- Function: the turning output of a robot arm's sealed elbow drive. It joins the gear's flexible cup to the arm's side plate.
- Datum: the face against the side plate, z = 0, with z into the drive.
- Side plate: a 32 H7 recess 4 mm deep; eight holes for M6 on a 62 mm circle, the first at 22.5°; two reamed holes for 5 mm dowels on a 69 mm circle, at 0° and 180°.
- Shaft seal: 80 mm bore, z = 2.5 to 10.5.
- Crossed roller bearing: 70 mm bore, z = 12 to 25. Its inner ring must be clamped by a steel disc behind it.
- That disc has a spigot 31.96 mm across and 3 mm long. Eight M10 screws on a 50 mm circle, the first at 0°, come through disc and cup, 13.5 mm thick together.
- Torque: 250 N m in work, 690 N m at the worst shot of the arm's tool.
- Rain and grit outside, grease inside. 25 a year.

Seal track, bearing seat and both pilots must run true to each other, so this is a turned piece. C45 gives strong threads and a surface that can be ground; nickel plating keeps rust off the seal track.

The 80 mm flange runs to z = 12 and forms the bearing's shoulder. The 70.02 mm seat ends at 24.9, 0.1 mm short of the bearing, so the disc presses on the ring and not on the hub.

Eight M6 screws at 14 kN, with friction of 0.15, hold 8 × 14,000 × 0.15 × 0.031 = 521 N m. The two dowels take the other 169 N m of the worst shot: 2,450 N each, or 125 MPa in shear.

A 31.96 mm spigot centres the side plate, and a 32 mm bore takes the disc's spigot. The bore stops at z = 4, so a solid floor keeps water out. The M6 holes lie midway between the M10 ones in angle, which leaves about 4 mm between the threads.

The part in FreeCAD (millimetres):

```python
"""Elbow output hub."""

import math
import FreeCAD as App
import Part
from FreeCAD import Vector

PITCH = {2.5: 0.45, 3: 0.5, 4: 0.7, 5: 0.8, 6: 1, 8: 1.25, 10: 1.5, 12: 1.75, 16: 2}
SCREW_LENGTHS = (6, 8, 10, 12, 14, 16, 20, 25, 30, 35, 40, 45, 50, 55, 60, 65, 70, 80, 90, 100, 110)
TIGHT = 0.02
SLIP = 0.04
NIP = 0.1

# Gear
pitch = 101.6
bore = 32
boss_pcd = 50
boss_n = 8
boss_screw = 10

# Elbow, with the stations along its axis measured from its output face
bearing = (70, 100, 13)
seal = (80, 95, 8)
out = (62, 8, 6)
dowel = (69, 5, 16)
pilot = 32
z_bearing = seal[2] + 4
z_disc = z_bearing + bearing[2]


def polar(r, angle):
    return Vector(r * math.cos(math.radians(angle)), r * math.sin(math.radians(angle)), 0)


def bolt_circle(pcd, count, start=0.0):
    return [polar(pcd / 2, start + 360 * k / count) for k in range(count)]


def top(z):
    return App.Placement(Vector(0, 0, z), App.Rotation())


def under(z):
    return App.Placement(Vector(0, 0, z), App.Rotation(Vector(1, 0, 0), 180))


def turned(*profile):
    """Revolves corners (diameter, z) or (diameter, z, chamfer) about the Z axis."""
    spots, points = [Vector(p[0] / 2, 0, p[1]) for p in profile], []
    for k, (p, here) in enumerate(zip(profile, spots)):
        if len(p) > 2:
            for near in (spots[k - 1], spots[(k + 1) % len(spots)]):
                points.append(here + (near - here).normalize() * p[2])
        else:
            points.append(here)
    face = Part.Face(Part.makePolygon(points + points[:1]))
    return face.revolve(Vector(0, 0, 0), Vector(0, 0, 1), 360)


def drilled(face, spots, d, depth, core, core_depth):
    """Blind stepped holes that end in the drill's point."""
    hole = turned((0, 0), (d, 0), (d, -depth), (core, -depth), (core, -core_depth), (0, -core_depth - 0.3 * core))
    return [hole.transformed((face * App.Placement(spot, App.Rotation())).toMatrix()) for spot in spots]


def tapped(face, spots, m, depth):
    """Blind threads, with the core hole running on under them."""
    return drilled(face, spots, m, depth, round(m - PITCH[m] + 0.001, 1), depth + 2 * PITCH[m])


def reamed(face, spots, d, depth):
    """Blind dowel holes, with the drilled hole running on under them."""
    return drilled(face, spots, d, depth, round(d - 0.2, 1), depth + 1.5)


def screw_length(m, grip, bite=1.4):
    return next(n for n in SCREW_LENGTHS if n >= grip + bite * m)


def thread_depth(m, grip, bite=1.4):
    return round(screw_length(m, grip, bite) - grip + 1.6 * PITCH[m], 1)


boss_t = round(0.084 * pitch, 1)
output_screws = bolt_circle(out[0], out[1], 180 / out[1])
output_dowels = bolt_circle(dowel[0], 2)

m, back = out[2], z_disc - NIP
hub = turned(
    (0, -3), (pilot - SLIP, -3, 0.5), (pilot - SLIP, 0), (seal[0], 0, 1), (seal[0], z_bearing),
    (bearing[0] + TIGHT, z_bearing), (bearing[0] + TIGHT, back, 0.5),
    (bore, back, 0.5), (bore, 4), (0, 4))
holes = tapped(under(0), output_screws, m, 1.9 * m)
holes += reamed(under(0), output_dowels, dowel[1], 1.5 * dowel[1])
holes += tapped(top(back), bolt_circle(boss_pcd, boss_n), boss_screw, thread_depth(boss_screw, boss_t + 5, 1))

result = hub.cut(holes)
Part.show(result)
```
